The lid covers the spinning chamber of a benchtop centrifuge, and opens past 90 degrees until it rests on the housing's back wall, 9.3 mm behind its hinge axis. From the middle of that axis (x right, y forward, z up, in mm), a 5.9 mm pin at each side leaves it the space from x = 123.6 to 127.4; a liner, 249 x 277 mm, lies at z = 13 to 15.5, with screws at (±110, 51/193/257) and (±84, 9), and its pan rises to z = 22.5 round y = 118, where a 26 mm window ends at z = 36; a latch pin with an M4 thread hangs at y = 252. A 150 N pull at the front edge puts 164 N on that pin, cooling air flows over the pan to the back, 70% ethanol is used for wiping, and 3,000 are needed a year.

A wide, light cover has to take 164 N at one point in front. I injection mould it in ABS with 3 mm walls, which 3,000 a year supports. Eight posts take the liner's screws, so lid and liner form a closed box, much stiffer than a single skin. The latch pin's boss is 10 mm thick. Gussets 24 mm across brace boss and posts; they are 1.4 mm thick at their tips, thin enough not to sink the outer face.

The top is raised in an oval field. Its inside lies at z = 33 and leaves 10.5 mm for air above the pan; the lower front, carried on, would leave 2.5 mm.

Two ears reach down to the pins, about 3.7 mm thick there, with 6.1 mm holes. The rear rim stands 9 mm behind and 12 mm above the axis. Turned by 105 degrees it reaches 12 sin 105 + 9 cos 105 = 9.3 mm back and rests on the wall.

The model, in FreeCAD:

```python
"""Lid. The origin lies 143 mm in front of the middle of the hinge axis and 178 mm below it, and y runs backward."""

from math import radians, tan
import FreeCAD as App
import Part
from FreeCAD import Vector

WIDTH, DEPTH, WALL, CORNER, EDGE = 270, 310, 3, 8, 3
DECK = 187
DRAFT = 1
RIB_DRAFT = 0.6
AXIS_Y = 25
PILOT, INSERT_D = 2.3, 5  # holes for 2.9 tapping screws and M4 inserts
LID_W, LID_FRONT, LID_BACK, LID_RIM, LID_TOP, FIELD_TOP = 256, -132, 152, 190, 206, 214
FIELD_RUN, STEP_Y = 7, 62
FIELD = [(8.3, 125, 150), (7.1, 123.5, 143.5), (4, 121, 138.5), (1, 118, 134), (0, 115, 130)]  # depth below the top, half width, half length
SPINE_W, SPINE_Y, SPINE_H = 17, 68, 1.2
WINDOW_D = 26
HINGE_R = 9
HINGE_D = 6
EAR_T = 4
HINGE_Y, HINGE_Z, EAR_X = LID_BACK - HINGE_R, DECK - HINGE_R, LID_W / 2 - EAR_T - 0.5
LINER_Z = 191
LINER_T = 2.5
LINER_SCREWS = [(k * x, y) for x, y in ((110, -114), (110, -50), (110, 92), (84, 134)) for k in (-1, 1)]
GUSSET_L = 24
LATCH_Y = -109
STUD_L = 8
TOLERANCE = 1e-7


def rectangle(x0, x1, y0, y1, z, radius=0):
    """A level rectangular wire, its corners sharp or rounded."""
    if not radius:
        return Part.makePolygon([Vector(x0, y0, z), Vector(x1, y0, z), Vector(x1, y1, z), Vector(x0, y1, z), Vector(x0, y0, z)])
    centres = [(x1 - radius, y1 - radius), (x0 + radius, y1 - radius), (x0 + radius, y0 + radius), (x1 - radius, y0 + radius)]
    arcs = [Part.makeCircle(radius, Vector(x, y, z), Vector(0, 0, 1), 90 * i, 90 * i + 90) for i, (x, y) in enumerate(centres)]
    edges = []
    for arc, following in zip(arcs, arcs[1:] + arcs[:1]):
        edges += [arc, Part.makeLine(arc.Vertexes[-1].Point, following.Vertexes[0].Point)]
    return Part.Wire(edges)


def tapered(x0, x1, y0, y1, z, height, taper, radius=0):
    """A drafted block that stands on a rectangle at z. It narrows upwards if taper is positive."""
    lean = height * tan(radians(taper))
    foot = rectangle(x0, x1, y0, y1, z, radius)
    head = rectangle(x0 + lean, x1 - lean, y0 + lean, y1 - lean, z + height, radius and radius - lean)
    return Part.makeLoft([foot, head], True, True)


def turned(*points):
    """A solid of revolution about z through (r, z)."""
    section = Part.makePolygon([Vector(r, 0, z) for r, z in points + points[:1]])
    return Part.Face(section).revolve(Vector(0, 0, 0), Vector(0, 0, 1), 360)


def boss(d, low, high, bore, deep):
    """A drafted boss that hangs from a ceiling at high. An insert's hole is straight as far as the insert goes."""
    lean, r = tan(radians(RIB_DRAFT)), bore / 2
    hole = [(r - (deep - 4) * lean, low + deep), (r + 4 * lean, low)] if bore == PILOT else [(r - 0.3, low + deep), (r, low + STUD_L), (r, low)]
    return turned(*hole, (d / 2, low), (d / 2 + (high - low) * lean, high), (0, high), (0, low + deep))


def lid_form(inset):
    """The lid as a solid, so far inside its skin."""
    low, top, rise = LID_RIM - inset, FIELD_TOP - inset, FIELD_TOP - LID_TOP
    # what is sunk in front of the raised field
    foot = STEP_Y - FIELD_RUN + inset / 2
    section = [(-DEPTH, top - rise), (foot, top - rise), (foot + 2 * FIELD_RUN, top + rise), (-DEPTH, top + rise), (-DEPTH, top - rise)]
    apron = Part.Face(Part.makePolygon([Vector(-WIDTH, y, z) for y, z in section])).extrude(Vector(2 * WIDTH, 0, 0))

    side, front, back = LID_W / 2 - inset, LID_FRONT + inset, LID_BACK - inset
    lean = (top - low) * tan(radians(DRAFT))
    form = Part.makeWedge(-side, low, -back, -back + lean, -side + lean, side, top, -front, -front - lean, side - lean)
    form = form.rotated(Vector(0, 0, 0), Vector(1, 0, 0), 90)
    uprights = [e for e in form.Edges if low + 1 < e.CenterOfMass.z < top - 1]
    form = form.makeFillet(CORNER - 1 - inset, [e for e in uprights if e.CenterOfMass.y < LID_FRONT + CORNER])
    uprights = [e for e in form.Edges if low + 1 < e.CenterOfMass.z < top - 1]
    form = form.makeFillet(EDGE + 0.2 - inset, [e for e in uprights if e.CenterOfMass.y > LID_BACK - CORNER])
    form = form.cut([apron], TOLERANCE)
    form = form.makeFillet(4, [e for e in form.Edges if abs(e.CenterOfMass.y - STEP_Y) < 2 * FIELD_RUN and e.Length > LID_W / 2])
    if inset < EDGE:
        brow = min(form.Edges, key=lambda e: e.CenterOfMass.distanceToPoint(Vector(0, LID_FRONT, LID_TOP)))
        form = form.makeFillet(EDGE - 0.5 - inset, [brow])
    form = form.fuse([raised_field(inset)], TOLERANCE)
    width, start = SPINE_W + 1 - inset / 2, SPINE_Y + inset / 3
    length = LID_BACK - SPINE_Y - 2 - 1.5 * inset
    spine = tapered(-width / 2, width / 2, start, start + length, top - 0.5, SPINE_H + 0.5, 40, 3)
    return form.fuse([spine], TOLERANCE)


def raised_field(inset):
    """The oval mound on the lid, blended at its foot and at its top. Its back end is open to the lid's high part."""
    ovals = []
    for depth, across, along in FIELD:
        centre = Vector(0, AXIS_Y, FIELD_TOP - inset - depth)
        oval = Part.Ellipse(centre + Vector(0, along - inset / 3, 0), centre + Vector(-across + inset / 2, 0, 0), centre)
        ovals.append(Part.Wire([oval.toShape()]))
    skin = Part.makeLoft(ovals, False, False, False, 8).Faces[0].Surface
    u0, u1, v0, v1 = skin.bounds()
    start, end = u0 + (u1 - u0) / 6, u1 - (u1 - u0) / 6  # the ovals begin at the back
    faces = [skin.toShape(start, end, v0, v1), Part.makeRuledSurface(skin.uIso(start).toShape(), skin.uIso(end).toShape())]
    for v in (v0, v1):
        arc = skin.vIso(v).toShape(start, end)
        chord = Part.makeLine(arc.Vertexes[-1].Point, arc.Vertexes[0].Point)
        faces.append(Part.Face(Part.Wire([arc, chord])))
    return Part.Solid(Part.Shell(faces))


x = EAR_X - 1
eye = Part.Arc(Vector(x, HINGE_Y - 7, HINGE_Z), Vector(x, HINGE_Y, HINGE_Z - HINGE_R + 2), Vector(x, HINGE_Y + 7, HINGE_Z)).toShape()
sides = Part.makePolygon([Vector(x, HINGE_Y + 7, HINGE_Z), Vector(x, HINGE_Y + 7.3, LID_RIM), Vector(x, HINGE_Y + 7.6, FIELD_TOP - 2),
                          Vector(x, HINGE_Y - 14, FIELD_TOP - 2), Vector(x, HINGE_Y - 7, HINGE_Z)])
ear = Part.Face(Part.Wire([eye] + sides.Edges)).extrude(Vector(EAR_T + 1, 0, 0))
section = [(EAR_X + 0.3, HINGE_Z - HINGE_R), (EAR_X + EAR_T - 0.25, HINGE_Z - HINGE_R), (EAR_X + EAR_T, LID_RIM + 1), (LID_W / 2 - 2, LID_RIM + 2),
           (LID_W / 2 - 2, FIELD_TOP), (EAR_X - 0.2, FIELD_TOP), (EAR_X + 0.3, HINGE_Z - HINGE_R)]
ear = ear.common([Part.Face(Part.makePolygon([Vector(x, 0, z) for x, z in section])).extrude(Vector(0, DEPTH, 0))], TOLERANCE)

low = LINER_Z + LINER_T
# their gussets make one stiff box of lid and liner
gusset = tapered(2.8, GUSSET_L / 2, -0.7, 0.7, low, FIELD_TOP - low, -RIB_DRAFT)
posts = []
for x, y in LINER_SCREWS + [(0, LATCH_Y)]:
    for angle in (0, 90, 180, 270):
        posts.append(gusset.rotated(Vector(0, 0, 0), Vector(0, 0, 1), angle).translated(Vector(x, y, 0)))
for x, y in LINER_SCREWS:
    post = boss(6.2, low, FIELD_TOP, PILOT, (FIELD_TOP if y > STEP_Y else LID_TOP) - WALL - low)
    posts.append(post.translated(Vector(x, y, 0)))
posts.append(boss(10, low, FIELD_TOP, INSERT_D, 16).translated(Vector(0, LATCH_Y, 0)))
posts = posts[0].multiFuse(posts[1:], TOLERANCE).removeSplitter()
posts = posts.common([lid_form(WALL / 2)], TOLERANCE)

lid = lid_form(0).cut([lid_form(WALL)], TOLERANCE)
lid = lid.multiFuse([ear, ear.mirror(Vector(0, 0, 0), Vector(1, 0, 0)), posts], TOLERANCE)
window = Part.makeCylinder(WINDOW_D / 2 + 0.15, 10, Vector(0, AXIS_Y, FIELD_TOP - 5))
hinge = Part.makeCylinder(HINGE_D / 2 + 0.05, WIDTH, Vector(-WIDTH / 2, HINGE_Y, HINGE_Z), Vector(1, 0, 0))
lid = lid.cut([window, hinge], TOLERANCE)

result = lid.removeSplitter()
Part.show(result)
```
